- Hub of a main arm joint on a rock breaker. The same piece serves at the boom's foot and at the elbow.
- It turns in a fork 330 mm wide inside, on an 80 mm pin, with a 4.8 mm thrust washer of 130 mm diameter at each end.
- From each end it takes a dust seal 8 mm deep, then a pressed bush of 95 mm outside diameter and 84 mm length.
- Two plates of the link are welded round it. They lie 115 to 135 mm from its middle at the foot, and 135 to 160 mm at the elbow; their holes are cut to suit.
- Joint load about 400 kN, in any direction square to the pin, with hammer shock.
- Nothing else comes within 75 mm of the axis.
- Yearly need: 80.

A fork of 330 mm less two washers leaves 320.4 mm, so the boss is 320 mm long and each washer is faced to suit its welded fork.

The bore is a plain 95 mm from end to end, which lets one pass of the boring bar finish both bush seats in line. With 140 mm outside, the wall is 22.5 mm. That is thick enough to weld to 20 and 25 mm plates, and the end faces back the 130 mm washers right out to their rims.

I make it from hollow bar in S355, which welds to the link without special care. It is faced and given 1 mm chamfers outside. Boring and honing wait until the link is welded, since the welds pull the tube out of round just where the bushes sit. The 1 mm chamfers that lead the bushes in come after the boring, which would cut them away.

The part in CadQuery (millimetres):

```python
"""Pivot boss, along Z from one end at z = 0; its middle is at z = 160."""

import cadquery as cq

MAIN_PIN = 80
BUSH_WALL = 7.5
BUSH_SEAT = MAIN_PIN + 2 * BUSH_WALL
BOSS = 140
SIDE_GAP = 5
WIDE = 165

length = 2 * (WIDE - SIDE_GAP)
edge = 1

# a plain sleeve with its four edges chamfered
result = (
    cq.Workplane("XY")
    .circle(BOSS / 2)
    .circle(BUSH_SEAT / 2)
    .extrude(length)
    .faces("<Z or >Z")
    .edges()
    .chamfer(edge)
)
```
